Users of our benchtop centrifuge set its rotor down here to load it. The rotor weighs 3.6 kg loaded, stands on a 90 mm skirt and widens to 180 mm at 28 mm up. Drips must not run off, and the surface is wiped with 70% ethanol.

x runs right, y back from the machine's front, z up from the bench. The top is at z 340.

- Right: a side panel's edge at z 332, x 737.5 to 739, screw holes at y 170 and 400, z 322.
- Rear: a panel at y 615.5, screw holes at x 460 and 690, z 322.
- Front: a fascia ending at y 127, with two ledges at z 332, x 460 and 510, reaching to y 137. Foam tape, 3 × 2 mm, seals this joint.
- Left: nothing supports it; the door's track ends at x 399.
- On top: the cover's edge stands along (453,137), (517,295), (652,474), (739,512).

We make 400 a year, and all the machine's tools together may cost €60,000.

Lugs, a rib and a curved hollow in one piece call for a moulding, and 400 a year don't justify a steel tool. So the shelf is polyurethane, cast in silicone moulds and painted. Such a mould lasts for some 20 casts, so a year takes about 20 of them, all poured round one master.

The plate is 8 mm thick. Its top is sunk by 2.5 mm, which holds drips and keeps the rotor's skirt from sliding off. The rotor's wide rim passes well above. The hollow follows the cover's edge at 12 mm and leaves a 12 mm rim on the right.

The left edge hangs free from front to rear, so a rib 5 mm wide and 20 mm deep runs under it. If the rib alone took the rotor at mid-length, it would see 35 × 488 / 4 / (5 × 20² / 6) = 13 MPa.

Two lugs at the rear and two on the right take tapping screws in 3.3 mm holes. The front edge is cut back under a thin lip, so that the 2 mm tape is squeezed to 1.5 mm and hidden.

The model, in FreeCAD:

```python
"""Shelf."""

import FreeCAD as App
import Part
from FreeCAD import Vector

WIDTH = 739
DEPTH = 617
SEAM = 340
WALL, GAP, EDGE_R = 5, 0.5, 2  # mouldings
RIGHT_RETURN = 127
SWEEP = [(230, 4), (285, 7), (336, 19), (383, 45), (423, 85), (453, 137), (476, 197), (517, 295), (578, 403), (652, 474), (WIDTH, 512)]  # the cover's foot
SHELF_X, SHELF_T, SHELF_RIM, SHELF_DIP = 430, 8, 12, 2.5
DIP_R = 5
PANEL_T = 1.5
BACK = DEPTH - PANEL_T
RIB = 14
PILOT = 3.3
LUG_Z = 322
SHELF_REAR_LUGS = [(x, BACK, LUG_Z) for x in (460, 690)]
SHELF_SIDE_LUGS = [(WIDTH - PANEL_T, y, LUG_Z) for y in (170, 400)]
TAPE_X, TAPE_Y, TAPE_Z = (SHELF_X, WIDTH - EDGE_R), (RIGHT_RETURN, RIGHT_RETURN + 1.5), (SEAM - 4.5, SEAM - 1.5)  # seals the shelf to the fascia
UP = Vector(0, 0, 1)
LEFT = Vector(-1, 0, 0)
FORE = Vector(0, -1, 0)


def block(x, y, z):
    """A box from its extents."""
    return Part.makeBox(x[1] - x[0], y[1] - y[0], z[1] - z[0], Vector(x[0], y[0], z[0]))


def drill(places, along, d, depth):
    """Drilled holes."""
    return [Part.makeCylinder(d / 2, depth, Vector(*at), along) for at in places]


def inset(points, by):
    """A polyline moved to its left."""
    normals = [UP.cross(b - a).normalize() for a, b in zip(points, points[1:])]
    mitres = [(a + b) * (1 / (1 + a.dot(b))) for a, b in zip(normals[:1] + normals, normals + normals[-1:])]
    return [p + m * by for p, m in zip(points, mitres)]


def spline(points, start, end):
    """A cubic spline through the points, by chord length, with the exact end derivatives start and end."""
    n = len(points)
    steps = [(b - a).Length for a, b in zip(points, points[1:])]
    slopes = [start] + [Vector(0, 0, 0)] * (n - 2) + [end]
    # relax the slopes until the curvature is continuous at every point
    for _ in range(60):
        for i in range(1, n - 1):
            h, k = steps[i - 1], steps[i]
            pull = (points[i] - points[i - 1]) * (3 * k / h) + (points[i + 1] - points[i]) * (3 * h / k)
            slopes[i] = (pull - slopes[i - 1] * k - slopes[i + 1] * h) * (1 / (2 * (h + k)))
    poles = []
    for p, m, before, after in zip(points, slopes, [0] + steps, steps + [0]):
        poles += [p - m * (before / 3), p + m * (after / 3)]
    knots = [0.0]
    for h in steps:
        knots.append(knots[-1] + h)
    curve = Part.BSplineCurve()
    curve.buildFromPolesMultsKnots(poles, [4] + [2] * (n - 2) + [4], knots, False, 3)
    return curve


def rounding(curve, r, past):
    """Parameter and centre of an arc touching the curve on its right, where past(centre) turns true."""
    def centre(u):
        return curve.value(u) + Vector(*curve.tangent(u)[0]).cross(UP) * r

    low, high = curve.FirstParameter, curve.LastParameter
    for _ in range(60):
        mid = (low + high) / 2
        if past(centre(mid)):
            high = mid
        else:
            low = mid
    return high, centre(high)


def arc(centre, a, b):
    """The short arc from a to b."""
    r = (a - centre).Length
    middle = centre + ((a - centre) + (b - centre)).normalize() * r
    return Part.Arc(a, middle, b).toShape()


def dip_outline():
    """The dip's plan: two rim widths behind the fascia, one inside the shelf's right side, and one outside the cover's sweep."""
    sweep = inset([Vector(x, y, SEAM) for x, y in SWEEP], -SHELF_RIM)
    sweep[0].x = SWEEP[0][0]
    sweep[-1] = Vector(WIDTH, SWEEP[-1][1] - SHELF_RIM * 1.08, SEAM)
    curve = spline(sweep, Vector(1, 0, 0), Vector(0.96, 0.28, 0))

    front = RIGHT_RETURN + 2 * SHELF_RIM
    right = WIDTH - SHELF_RIM
    u1, c1 = rounding(curve, DIP_R, lambda c: c.y > front + DIP_R)
    u2, c2 = rounding(curve, DIP_R, lambda c: c.x > right - DIP_R)
    c3 = Vector(right - DIP_R, front + DIP_R, SEAM)

    a, b = curve.value(u1), Vector(c1.x, front, SEAM)
    c, d = Vector(c3.x, front, SEAM), Vector(right, c3.y, SEAM)
    e, f = Vector(right, c2.y, SEAM), curve.value(u2)
    return Part.Face(Part.Wire([
        arc(c1, a, b),
        Part.LineSegment(b, c).toShape(),
        arc(c3, c, d),
        Part.LineSegment(d, e).toShape(),
        arc(c2, e, f),
        curve.toShape(u1, u2),
    ]))


under = SEAM - SHELF_T
shelf = block((SHELF_X, WIDTH), (RIGHT_RETURN + GAP, BACK), (under, SEAM))
shelf = shelf.makeFillet(EDGE_R, [
    e for e in shelf.Edges
    if abs(e.CenterOfMass.x - WIDTH) < 1e-4 and abs(e.CenterOfMass.z - SEAM) < 1e-4
])
shelf = shelf.cut(dip_outline().extrude(UP * -SHELF_DIP))
shelf = shelf.cut(block(TAPE_X, TAPE_Y, (under, TAPE_Z[1])))

ribs = [block((SHELF_X, SHELF_X + WALL), (TAPE_Y[1], BACK), (under - 20, under))]  # rib
for x, y, z in SHELF_REAR_LUGS:
    ribs.append(block((x - RIB / 2, x + RIB / 2), (y - RIB - 2, y), (z - RIB / 2, under)))
for x, y, z in SHELF_SIDE_LUGS:
    ribs.append(block((x - RIB - 2, x), (y - RIB / 2, y + RIB / 2), (z - RIB / 2, under)))
shelf = shelf.multiFuse(ribs).removeSplitter()

for hole in drill(SHELF_REAR_LUGS, FORE, PILOT, 13) + drill(SHELF_SIDE_LUGS, LEFT, PILOT, 13):
    shelf = shelf.cut(hole)

result = shelf
Part.show(result)
```
